When a gripper comes down on a bag, a 12 mm vertical rod is pushed up, and an inductive switch has to notice. Design the target on the rod that the switch sees while the rod is down. One per gripper, 60 a year.

Heights are from the top of the gripper's plate, with the rod down. Clamp collars, 24 mm across, hold the target from below and above; the lower one's top is at 18 mm. The switch is an M12 type with 4 mm range. It points level at the rod's axis, 22 mm up, and screws through a post whose near face is 45 mm from that axis, so its gap can be set. The rod is free to turn and lifts by up to 60 mm. The lower collar then passes the switch and must not be seen.

Since the rod can turn, the target is a plain disc, which looks the same to the switch from every side. Mild steel is what an inductive switch sees best; zinc keeps it from rusting.

The disc is 44 mm across. With a 2 mm gap the switch's face stands 24 mm from the rod's axis. Once the rod has lifted, the nearest steel in front of it is the lower collar at 12 mm radius, 12 mm from the face and three times the switch's range. A disc hardly wider than the collars would give no such step. The rim also stays 23 mm clear of the post.

It is 8 mm thick, from 18 to 26 mm, so its middle lies on the switch's axis. The bore is 12.3 mm: it slides on, and the collars do the holding. Laser cutting gives the whole shape in one step, and tumbling takes off the burr.

The model, in FreeCAD:

```python
"""Probe flag. Its underside is at z = 0, which lies 18 mm above the top of the gripper's plate with the rod down."""

import FreeCAD as App
import Part
from FreeCAD import Vector

PROBE_D = 12
PROBE_FLAG_D, PROBE_FLAG_T = 44, 8  # once it has lifted, no steel is within 12 of the switch's face

flag = Part.makeCylinder(PROBE_FLAG_D / 2, PROBE_FLAG_T)
hole = Part.makeCylinder((PROBE_D + 0.3) / 2, PROBE_FLAG_T + 2, Vector(0, 0, -1))

result = flag.cut(hole)
Part.show(result)
```
